Fourteen track rollers' axles on a vehicle, 1,680 a year, each need a fixed housing welded to the frame. A 25 mm axle passes through it and carries a wheel at each end. The inner rings of the wheels' bearings must be clamped against the housing's ends, 96 mm apart. In each wheel a lip seal for a 35 mm shaft, 7 mm wide, lies between 37 and 44 mm from mid-length. On twelve of them a 10 mm frame plate, cut to suit, holds the housing at its middle, and a beam's flat underside lies 19 mm above the axle's centre; two upright plates hold each of the other two. Each wheel can bring 1,720 N, 53 mm from the middle, in mud and water.

An outside diameter of 38 mm makes the housing touch the beam, so the wheel load goes directly into it. S235 bright bar comes in that size and welds well, and its skin stays untouched over the middle 70 mm.

From 35 mm outward each end is turned to 30 mm, and a hardened and ground ring of 30 by 35 by 13 mm is pressed on against the step. This is the track for the lip seal, and the seal lies wholly on it. The rings' outer faces are 96 mm apart and serve as shoulders for the bearings' inner rings. The sleeve itself is 95 mm long, so each ring stands out 0.5 mm. If they were flush, a ring 0.1 mm under width would leave the bearing clamped on the sleeve's thin, soft edge.

A track turned on the sleeve itself wouldn't last in mud and water. S235 has only about 120 HB, while a lip seal in dirt wants about 55 HRC and a ground surface without spiral marks, so grit under the lip would soon cut a groove. The ring is bought as the inner ring of a needle bearing, which has about 60 HRC. It is pressed on after welding, whose heat could soften it, and before the bore is reamed. The 2.5 mm wall left under the ring takes 1,720 N × 18 mm = 31 N·m on 1.37 cm³, or 23 MPa. The model below is the sleeve alone, without the bought rings.

At the plate's face the load gives 1,720 N × 48 mm = 83 N·m. The section of 38 by 25 mm has 4.4 cm³, so bending is only 19 MPa. Welding will pull the 25 mm bore slightly out of round, and the pressed-on rings will narrow its ends. It is therefore reamed afterwards, in the finished frame, so that the axle slides in.

CAD program (FreeCAD, mm):

```python
"""Axle sleeve. Welded in the frame plate and to the beam above it, or in two upright plates; the wheels' lip seals run on hardened rings pressed on its ends, which are not drawn."""

import FreeCAD as App
import Part
from FreeCAD import Vector

AXLE_D = 25
SLEEVE_D = 38
SLEEVE_STEP = 35
SEAL_RING = (30, 35, 13)  # bore, outside, width
RING_OUT = 0.5  # the ring stands out past the sleeve's end, so that the bearing is clamped against hard steel
SLEEVE_END = SLEEVE_STEP + SEAL_RING[2] - RING_OUT


def stepped(start, *steps, edge=0.5, inside=False):
    """The outline (r, z) of a shaft or a bore from its steps (diameter, z at its end), with chamfered edges."""
    way, points = -1 if inside else 1, []
    for k, (d, end) in enumerate(steps):
        r = d / 2
        free_start = k == 0 or way * (d - steps[k - 1][0]) > 4 * edge
        free_end = k == len(steps) - 1 or way * (d - steps[k + 1][0]) > 4 * edge
        points += [(r - way * edge, start), (r, start + edge)] if free_start else [(r, start)]
        points += [(r, end - edge), (r - way * edge, end)] if free_end else [(r, end)]
        start = end
    return points


def half_section(outside, inside):
    """The section that is revolved about Z, between an outside and a bore."""
    points = [Vector(r, 0, z) for r, z in [*outside, *reversed(inside)]]
    return Part.Face(Part.makePolygon(points + points[:1]))


SLEEVE_OUT = stepped(-SLEEVE_END, (SEAL_RING[0], -SLEEVE_STEP), (SLEEVE_D, SLEEVE_STEP), (SEAL_RING[0], SLEEVE_END))
SLEEVE_IN = stepped(-SLEEVE_END, (AXLE_D, SLEEVE_END), inside=True)

result = half_section(SLEEVE_OUT, SLEEVE_IN).revolve(Vector(0, 0, 0), Vector(0, 0, 1), 360)
Part.show(result)
```
